- Two of these hold up a winch seat that juts out behind a deck tube.
- Datum: the tube's lower rear corner.
- Tube: 60 mm fore and aft, 80 mm high, corners rounded to 6 mm.
- Seat: a 6 mm plate whose underside is 8 mm above the datum. It reaches 122 mm behind the tube.
- The rope hangs 90 mm behind the tube and pulls down with 9 kN, shared by both ribs.
- A rope guide under the seat reaches 57 mm to each side of the middle. The ribs stand 70 mm from the middle.
- Weather: open air, wet.
- Yearly need: 100.

Each rib carries 4.5 kN at 90 mm from the tube, so its root bends at 405 N m. The seat is only 8 mm above the tube's lower side, which leaves almost no height on the tube's rear face. The depth has to come from below, so the rib hooks round the corner and runs 54 mm forward under the tube.

At the corner it is 45 mm deep and 8 mm thick. Alone, without help from the seat, it works there at 405,000 / (8 x 45² / 6) = 150 N/mm². S355 takes that.

Toward the free end the moment falls, so the lower edge rises until 18 mm of depth remains, 105 mm behind the tube. The forward end stops where the tube's corner radius begins, so the upper edge there still lies on flat metal for its weld. It is laser-cut, welded and powder coated.

CAD program (build123d, mm):

```python
"""Winch rib. Under the winch plate, and round the lower corner of the deck's rear member. Drawn lying flat, from the tube's lower rear corner: x points forward, y up, and the thickness runs along z."""

from build123d import *

LUG = 6
PLATE = 8
TUBE_R = 6
FRAME_TUBE = (60, 80, 3)
DECK_LOW = 1160
TRAY_REAR = 1210
WINCH_X = 1090
WINCH_FOOT = 1174
WINCH_RIB_DEEP = 45

top, reach = WINCH_FOOT - LUG - DECK_LOW, WINCH_X - 45 - TRAY_REAR + FRAME_TUBE[0]
with BuildPart() as rib:
    with BuildSketch():
        Polygon((reach, top), (reach, -10), (-30, -WINCH_RIB_DEEP), (15, -WINCH_RIB_DEEP), (FRAME_TUBE[0] - TUBE_R, -12), (FRAME_TUBE[0] - TUBE_R, 0), (0, 0), (0, top), align=None)
    extrude(amount=PLATE)

result = rib.part
```
